- Protects a cable bundle that runs along the flat outer face of a robot's upper arm, and closes two Ø24 holes in that face.
- Datum: shoulder axis; x across the arm, z along it.
- The face is flat between rounded edges: in front at x = 5, 7 and 8 (at z = 175, 225 and 275), behind at x = 57, 61, 62 and 55 (at z = 125, 190, 235 and 270).
- Bundle: Ø10 in a sheath, along x = 26.5, entering at about z = 92 and leaving at about z = 296. Two clips at z = 110 and 276 hold it to the face; they stand 11.6 mm high.
- Holes to close: (26, 138) and (30, 244). An earth screw at (44.5, 175) must also be covered.
- M3 threads in the arm, 7 mm deep: (12, 98), (51, 98), (11.5, 195), (56, 195), (11.5, 290), (42, 290).
- The arm swings at up to 288°/s among polishing dust and gets knocked by hands and hoses.
- It comes off for cable work. 400 a year.

A shallow, light shell with bosses is a moulding job, here in flame-retardant PC-ABS because it covers wiring. The tool is kept cheap: everything draws one way. The two cable mouths open at the rim, on the parting line, so they need no slides.

The shell is 16 mm high with 2 mm walls. That leaves 14 mm inside, over clips of 11.6. The mouths are 11 to 12 mm wide and 11.5 high, a close fit round the sheath.

The outline is about 57 by 203 mm and follows the screws round, so both holes and the earth screw lie under it. Six bosses stand on the arm's face and take the clamping load past the thin roof. The screw heads sit in wells on a 3 mm land, so M3 × 8 screws reach 5 mm into the arm.

The front side isn't straight. Near z = 265 the flat face begins only at about x = 8.2. A wall that ran on from x = 6 to 8 would miss it, and some 25 mm of the rim would have no seat and let dust in. So the outline is drawn in to x = 9 from z = 215 to 275, between the screw bosses, and the rim there stands on the flat with 0.8 mm to spare.

CAD program (FreeCAD, mm):

```python
"""Arm cover. The origin is on the shoulder axis, in the arm's face: y here is the brief's z, along the arm; the rim lies at z = 0 and the roof at z = -16."""

import math
import FreeCAD as App
import Part
from FreeCAD import Vector

CLEAR = {2: 2.4, 2.5: 2.9, 3: 3.4, 4: 4.5, 5: 5.5, 6: 6.6, 8: 9, 10: 11}
DRAFT = 1.5
SLOPE = math.tan(math.radians(DRAFT))


def polar(r, angle, centre=(0, 0)):
    return centre[0] + r * math.cos(math.radians(angle)), centre[1] + r * math.sin(math.radians(angle))


def outline(corners, z=0):
    """A polygon whose corners (u, v, radius) are rounded."""
    rounds = []
    for before, corner, after in zip(corners[-1:] + corners[:-1], corners, corners[1:] + corners[:1]):
        tip = Vector(corner[0], corner[1], z)
        if len(corner) == 2:
            rounds.append([tip])
            continue
        radius = corner[2]
        a = (Vector(before[0], before[1], z) - tip).normalize()
        b = (Vector(after[0], after[1], z) - tip).normalize()
        half = a.getAngle(b) / 2
        reach = radius / math.tan(half)
        middle = tip + (a + b).normalize() * (radius / math.sin(half) - radius)
        rounds.append([tip + a * reach, middle, tip + b * reach])
    edges = []
    for points, following in zip(rounds, rounds[1:] + rounds[:1]):
        if len(points) == 3:
            edges.append(Part.Arc(*points).toShape())
        edges.append(Part.LineSegment(points[-1], following[0]).toShape())
    return Part.Wire(edges)


def drawn_in(corners, inset):
    """The same anticlockwise polygon with every side moved inward."""
    moved = []
    for before, (u, v, radius), after in zip(corners[-1:] + corners[:-1], corners, corners[1:] + corners[:1]):
        a, b = math.atan2(v - before[1], u - before[0]), math.atan2(after[1] - v, after[0] - u)
        turn = (b - a + math.pi) % math.tau - math.pi
        moved.append((*polar(inset / math.cos(turn / 2), math.degrees(a + turn / 2) + 90, (u, v)), radius - math.copysign(inset, turn)))
    return moved


def boss(at, spot, d, height):
    """A drafted boss whose top, d across, lies at `at`."""
    return Part.makeCone(d / 2 + SLOPE * height, d / 2, height, Vector(spot[0], spot[1], at - height))


ARM_COVER = [(6, 92.5, 6), (57, 92.5, 6), (63.5, 237, 45), (47, 295.5, 6), (6, 295.5, 6),  # the harness's duct
             (6, 282, 10), (9, 275, 10), (9, 215, 10), (6, 208, 10)]  # drawn in between the bosses, to seat on the arm's flat face
ARM_COVER_H = 16
ARM_COVER_SPOTS = [(12, 98), (51, 98), (11.5, 195), (56, 195), (11.5, 290), (42, 290)]
ARM_CABLE_X, SHEATH_D = 26.5, 10
SHELL = 2  # wall
COVER_LAND = 3  # under the screw heads


def cut_cones(shape, at, spots, d, height):
    """Drafted: the screw bosses in a cover's hollow, and the wells for the heads in the bosses."""
    return shape.cut([boss(at, spot, d, height) for spot in spots])


def arm_cover_skin():
    skin = Part.makeLoft([outline(drawn_in(ARM_COVER, inset), z) for z, inset in ((0, 0), (-ARM_COVER_H, 0.5))], True)
    roof_edges = [e for e in skin.Edges if abs(e.CenterOfMass.z + ARM_COVER_H) < 0.001]
    return skin.makeFillet(3, roof_edges)


def arm_cover_room():
    half, top = SHEATH_D / 2 + 0.5, -SHEATH_D - 1.5
    mouth = [(ARM_CABLE_X - half - 0.5, 0), (ARM_CABLE_X - half, top, 4.5), (ARM_CABLE_X + half, top, 4.5), (ARM_CABLE_X + half + 0.5, 0)]  # for the harness
    room = Part.makeLoft([outline(drawn_in(ARM_COVER, inset + SHELL), z) for z, inset in ((0, 0), (SHELL - ARM_COVER_H, 0.5))], True)
    room = cut_cones(room, 0, ARM_COVER_SPOTS, 9.6, ARM_COVER_H)
    face = Part.Face(outline(mouth)).rotated(Vector(0, 0, 0), Vector(1, 0, 0), 90)
    for end in (ARM_COVER[0][1], ARM_COVER[3][1]):
        room = room.fuse(face.translated(Vector(0, end - 7, 0)).extrude(Vector(0, 14, 0)))
    return room.removeSplitter()


part = arm_cover_skin().cut(arm_cover_room())
part = part.cut([Part.makeCylinder(CLEAR[3] / 2, ARM_COVER_H, Vector(x, y, -ARM_COVER_H)) for x, y in ARM_COVER_SPOTS])
part = cut_cones(part, -COVER_LAND, ARM_COVER_SPOTS, 6.2, ARM_COVER_H)

result = part.removeSplitter()
Part.show(result)
```
